In a helium cooler, a tube links a copper station at 77 K to one at 15 K. A piston slides inside. The tube must hold the gas and leak little heat.

- Datum: the tube's lower, colder end, z = 0, on the floor of a 27 mm copper socket 20 mm deep.
- Upper end: z = 116, in a 27 mm copper socket 7 mm deep.
- Both joints are made in a vacuum furnace.
- Piston: 23.8 mm across. Its sprung seals for a 24 mm bore enter from above and work between z = 83 and 112.
- Helium to 28 bar inside, vacuum outside; margin 1.5 on yield.
- Heat flow between the stations: 0.5 W at most.
- 400 a year.

Heat flow decides the material. Stainless 304L conducts about 5 W/m K between 15 and 77 K, and it brazes to copper. The tube is turned from thick stock and honed to 24 mm.

Between its ends the wall is 0.8 mm over a length of 64 mm. That passes 62 K × 5 × 62 mm² / 64 mm = 0.3 W. Hoop stress at 28 bar is 2.8 × 24.8 / 1.6 = 43 MPa, against 170 MPa after the furnace has annealed the steel.

The ends are 26.92 mm outside for 22 mm, leaving 0.08 mm on diameter for braze in the sockets. Tapers 4 mm long lead down to the thin part, so there is no sharp step.

At the top the bore opens to 26 mm over 2.5 mm. The sprung seals close up on this cone as they enter, and it ends at z = 113.5, above their travel.

The part in build123d (millimetres):

```python
"""Second cylinder."""

from build123d import *

STATION2_Z = 44
STATION1_Z = 160
BRAZE_PLAY = 0.08
EDGE, LEAD_IN, SEAL_LEAD_IN = 0.5, 1, 2.5
BORE2 = 24
CYLINDER_WALL = 0.8
END2_D = 27
END_L = 22
WAIST_TAPER = 4
STATION1_SOCKET = 7
STATION2_T = 7
CYLINDER2_Z = STATION2_Z + STATION2_T
CYLINDER2_L = STATION1_Z + STATION1_SOCKET - CYLINDER2_Z


def turned(points, mode=Mode.ADD):
    """Revolves an outline of (diameter, z)."""
    with BuildSketch(Plane.XZ) as outline:
        Polygon(*[(d / 2, z) for d, z in points], align=None)
    revolve(outline.sketch, Axis.Z, mode=mode)


def bevel(part, size, *rims):
    """Chamfers the round edges at (diameter, z) on the axis."""
    circles = part.edges().filter_by(GeomType.CIRCLE)
    chamfer([e for e in circles for d, z in rims if abs(2 * e.radius - d) + (e.arc_center - (0, 0, z)).length < 1e-3], size)


inside = BORE2
socket = END2_D
length = CYLINDER2_L
top_l = END_L

end, thin = socket - BRAZE_PLAY, inside + 2 * CYLINDER_WALL
with BuildPart() as p:
    turned([(inside, 0), (end, 0), (end, END_L), (thin, END_L + WAIST_TAPER), (thin, length - top_l - WAIST_TAPER),
            (end, length - top_l), (end, length), (inside + 2 * LEAD_IN, length), (inside, length - SEAL_LEAD_IN)])
    bevel(p, EDGE, (end, 0))

result = p.part
```
